In the robot's lift, a screw has to carry a carriage that two rail blocks guide. You design the link. Datum: the plane of the rail blocks' faces, midway between them; z up, depth forward, in mm.

The blocks are 20 wide, with centres at z ±15.5 and M3 threads at x ±7.5, z ±10.5 and ±20.5. A carriage plate lies at depth 14.3, and its screws pass through your piece into those threads. The lead screw, 8 in diameter, runs at depth 6.3. Its nut has a barrel of 10.2 from z −7.5 to 7.5, and a 22 flange with flats 10.4 apart, from z −6 to −2.5. The nut must not turn, but needs at least 0.5 of sideways float.

Stall gives 74 N on the nut and 690 N on each block, in opposite directions. Stay above z −29 and within 17.5 of the centre line. 50 a year.

At stall 690 N push on one block and pull on the other, so the link should be a stiff beam from one to the other, with a true seat. I mill it from 6061 flat bar: 34 x 51 mm and 14.3 mm thick at the seat, which fills the gap to the carriage plate. Over the shoulder it measures 15.8 mm, so the bar must be thicker than that. The seat and a 1.5 mm shoulder, which lines the piece up on both blocks' sides, are cut in one set-up.

A 10 mm slot clears the screw over the full height. The nut's pocket is 11.6 mm wide and 12.2 mm deep, for 0.7 mm of float. The flange lies in a cross slot 4 mm high, and its top carries the piece. The slot's floor stops the flange's flat, so the nut can't turn. The slot is closed at both ends, with 3.3 mm of metal left, to keep the beam whole.

Eight 3.4 mm holes pass the screws. They come within 0.8 mm of the screw's slot, which I accept because they only clamp.

The model, in OpenSCAD:

```openscad
// Nut block. Origin in the middle of its lower rear edge; the rear face lies on both blocks of the rail. It rests on the nut's flange, whose flat the slot's floor keeps from turning.

$fn = 96;
eps = 0.01;

SCREW_Y = 41;
MAST_Y = 56.5;
RAIL_SEAT = [0.8, 1.5];  // depth, and width of the shoulder that lines the rail up
RAIL_Y = MAST_Y + RAIL_SEAT[0];
BLOCK = [20, 10, 28.9, 18.9];  // width, height over the rail's seat, length, length of the steel
BLOCK_Z = [106, 137];  // heights of the two blocks' middles in the robot
BLOCKS_MIDDLE = (BLOCK_Z[0] + BLOCK_Z[1]) / 2;
BLOCK_HOLES = [for (x = [-7.5, 7.5], z = [-5, 5]) [x, z]];
SCREW_D = 8;  // Tr8 x 2
NUT = [22, 10.2, 3.5, 15, 1.5];  // flange, barrel, flange's thickness, length, spigot
NUT_FLATS = 10.4;
NUT_Z = BLOCKS_MIDDLE - NUT[3] / 2 + NUT[4];  // the flange's underside; the nut lies between the screws of the two blocks
NUT_FLOAT = 0.7;  // sideways, all round: the nut follows the screw, and only the rail guides
CARRIAGE_Z = 100;  // underside, and origin of the carriage's pieces
HOUSING_D = 29;
GUIDE_T = 4;
GUIDE_HOLES = [for (middle = BLOCK_Z, p = BLOCK_HOLES) [p[0], middle - CARRIAGE_Z + p[1]]];
NUT_BLOCK = [34, -4, 47];  // width, underside and top over the carriage's underside
NUT_BLOCK_Z = CARRIAGE_Z + NUT_BLOCK[1];
NUT_BLOCK_T = RAIL_Y - BLOCK[1] - HOUSING_D - GUIDE_T;
NUT_SHOULDER = 1.5;  // lines it up on the sides of both blocks
NUT_AXIS = RAIL_Y - BLOCK[1] - SCREW_Y;  // ahead of the nut block's rear face
NUT_SLOTS = [[SCREW_D + 2, NUT_AXIS + SCREW_D / 2 + 1], [NUT[1] + 2 * NUT_FLOAT, NUT_AXIS + NUT_FLATS / 2 + NUT_FLOAT]];  // width and depth for the screw and for the nut
NUT_CORNER = 3;
NUT_POCKET = [NUT[3] + 2 * NUT_CORNER, BLOCKS_MIDDLE - NUT_BLOCK_Z];  // its length, and its middle over the nut block's underside
FLANGE_SLOT = [4, NUT[0] + 2 * NUT_FLOAT, NUT_Z + NUT[2] - NUT_BLOCK_Z];  // its height, its width between its round ends, and its roof over the nut block's underside
CLEAR_3 = 3.4;

// A box between two values on each axis.
module block(xs, ys, zs) {
    translate([xs[0], ys[0], zs[0]])
        cube([xs[1] - xs[0], ys[1] - ys[0], zs[1] - zs[0]]);
}

function across(width) = [-width / 2, width / 2];

module rounded_rectangle(width, height, r) {
    offset(r = r)
        square([width - 2 * r, height - 2 * r], center = true);
}

// A slot with round ends, whose centres lie length apart.
module round_slot(length, height) {
    hull()
        for (x = across(length))
            translate([x, 0])
                circle(d = height);
}

low = NUT_BLOCK[1];
wide = NUT_BLOCK[0];
tall = NUT_BLOCK[2] - low;
pocket = NUT_POCKET[0];
middle = NUT_POCKET[1];
slot = FLANGE_SLOT[0];
flange = FLANGE_SLOT[1];
roof = FLANGE_SLOT[2];
screw_w = NUT_SLOTS[0][0];
screw_d = NUT_SLOTS[0][1];
nut_w = NUT_SLOTS[1][0];
nut_d = NUT_SLOTS[1][1];

difference() {
    union() {
        block(across(wide), [-NUT_BLOCK_T, 0], [0, tall]);
        block([-wide / 2, -BLOCK[0] / 2], [-eps, NUT_SHOULDER], [0, tall]);
    }

    block(across(screw_w), [-screw_d, eps], [-eps, tall + eps]);

    // the flange's slot is shut at both ends, so that the piece is a stiff beam from block to block
    translate([0, NUT_SHOULDER + eps, 0])
        rotate([90, 0, 0])
            linear_extrude(NUT_SHOULDER + nut_d + eps) {
                translate([0, middle])
                    rounded_rectangle(nut_w, pocket, NUT_CORNER);
                translate([0, roof - slot / 2])
                    round_slot(flange, slot);
            }

    for (p = GUIDE_HOLES)
        translate([p[0], eps, p[1] - low])
            rotate([90, 0, 0])
                cylinder(d = CLEAR_3, h = NUT_BLOCK_T + 2 * eps);
}
```
